A crane's outer boom tube is made of two equal parts, upper and lower; this is one of them, 120 a year. Datum: the mouth and the boom's axis. Inside slides a six-sided tube, 96 mm wide, with a ridge above and below and roof faces sloping 30°, 70 mm from the axis. It runs on 8 mm pads with 0.5 mm of play. At the mouth each pad, 25 mm wide and centred 30.6 mm off the middle, has a 10 mm lip that must be held lengthwise; a frame screwed on in front of the mouth keeps it from sliding out. Side plugs of 18 mm sit 45 mm in and 36 mm off the axis. Grease nipples, M8 × 1, belong over the inner tube's rear pads, 375 mm in. The tube is 1,350 mm long. A plate closes its rear end, and an 8 mm band is welded round the last 150 mm. The lift cylinders act 780 mm in, where it sees 10.8 kNm. It works in rain.

The inner tube fixes the shape, so the question is how to make a long six-sided tube from sheet. Split at mid-height, each half is an open profile with three 60° bends that a press brake can reach. The weld seams then lie on the neutral axis, where bending stress is nearly nil.

The sheet is 6 mm S355, laser-cut. The finished tube is 116 mm wide and 189 mm high, with a modulus of about 116,000 mm³, so 10.8 kNm gives 93 MPa. The roof's inner face lies 78.5 mm from the axis: 70 plus pad and play.

Two notches in the mouth's edge, 10 mm deep and 25.4 mm wide, take the pads' lips. The plug holes are 18.5 mm. Two M8 × 1 threads sit in the roof faces at 375 mm. One part serves both places, but in the lower half the same two holes do not drain the tube: their lower edges lie 13.5 mm above the keel's floor, and with the boom raised the water runs to the closed rear end, 975 mm behind them. So a 10 mm hole on the keel's middle line, 1,335 mm in, lets the water out there. It is drilled after bending, since a hole cut in the flat sheet could tear in the bend. The upper half has it too, in its ridge, where the band covers it and keeps the rain out. The lower half of the band needs a 10 mm hole to match, 135 mm behind its front edge; the band's designer is asked for it, in that half only, drilled once the band is welded on.

The model, in FreeCAD:

```python
"""Base half. Its grease holes lie over the inner tube's rear pads with the boom out; in the lower half they sit too high to drain the keel, which has a hole of its own at the rear"""

import math
import FreeCAD as App
import Part
from FreeCAD import Vector


def cos(degrees):
    return math.cos(math.radians(degrees))


def sin(degrees):
    return math.sin(math.radians(degrees))


def tan(degrees):
    return math.tan(math.radians(degrees))


ROOF = 30
BASE = (58, 84.5, 6, 14)
STAGE_1 = (48, 70, 6, 14)
BASE_X = (330, 1680)
STAGE_1_X = (-735, 745)
PAD_L = 80
PAD_W = 25
PAD_LIP = 10
PAD_OFF = 1
PLUG_D = 18
PLUG_X = 45
BASE_PLUG_Z = 36
DRAIN_X = 1335
DRAIN_D = 10
SIDES = (-1, 1)


def folded(section):
    """Section of a folded sheet: the upper half of a hexagonal section, from seam to seam."""
    side, roof, wall, r = section
    # centres of the three bends
    y = side - wall - r
    apex = (roof - wall - r) / cos(ROOF)
    centres = [Vector(0, y, apex - y * tan(ROOF)), Vector(0, 0, apex), Vector(0, -y, apex - y * tan(ROOF))]
    normals = (0, 90 - ROOF, 90 + ROOF, 180)
    outer, inner = [], []
    for edges, radius in ((outer, r + wall), (inner, r)):
        last = Vector(0, y + radius, 0)
        for centre, a, b in zip(centres, normals, normals[1:]):
            start, middle, end = [centre + Vector(0, radius * cos(t), radius * sin(t)) for t in (a, (a + b) / 2, b)]
            edges.append(Part.LineSegment(last, start).toShape())
            edges.append(Part.Arc(start, middle, end).toShape())
            last = end
        edges.append(Part.LineSegment(last, Vector(0, -y - radius, 0)).toShape())
    seams = [
        Part.LineSegment(Vector(0, hand * side, 0), Vector(0, hand * (side - wall), 0)).toShape()
        for hand in SIDES
    ]
    return Part.Face(Part.Wire(outer + seams[:1] + inner[::-1] + seams[1:]))


def facets(guided, x, height):
    """Places of the pads on the two upper roof faces of the guided section, beside its shoulders, at that distance from the axis."""
    side, roof, wall, r = guided
    middle = side / cos(ROOF) - (roof + r + wall) * tan(ROOF) - PAD_OFF - PAD_W / 2
    return [
        App.Placement(Vector(0, 0, 0), App.Rotation(Vector(1, 0, 0), -hand * ROOF))
        * App.Placement(Vector(x, hand * middle, height), App.Rotation())
        for hand in SIDES
    ]


def boom_half(section, length, guided, plug_z):
    """Half a boom section, from its mouth at x = 0, that guides another section. Two are welded along the neutral axis."""
    side, roof, wall, r = section
    half = folded(section).extrude(Vector(length, 0, 0))
    notch = Part.makeBox(PAD_LIP + 1, PAD_W + 0.4, wall + 2, Vector(-1, -(PAD_W + 0.4) / 2, -wall - 1))
    tools = [notch.transformed(place.toMatrix()) for place in facets(guided, 0, roof)]
    tools.append(Part.makeCylinder(PLUG_D / 2 + 0.25, 2 * side + 2, Vector(PLUG_X, -side - 1, plug_z), Vector(0, 1, 0)))
    return half.cut(tools)


half = boom_half(BASE, BASE_X[1] - BASE_X[0], STAGE_1, BASE_PLUG_Z)

grease = Part.makeCylinder(8 / 2, BASE[2] + 2, Vector(0, 0, -BASE[2] - 1))  # M8 x 1
holes = [
    grease.transformed(place.toMatrix())
    for place in facets(STAGE_1, STAGE_1_X[1] - PAD_L / 2 - BASE_X[0], BASE[1])
]
holes.append(Part.makeCylinder(DRAIN_D / 2, BASE[1], Vector(DRAIN_X, 0, BASE[1])))  # drain in the keel, drilled after bending; in the upper half the band covers it

result = half.cut(holes)
Part.show(result)
```
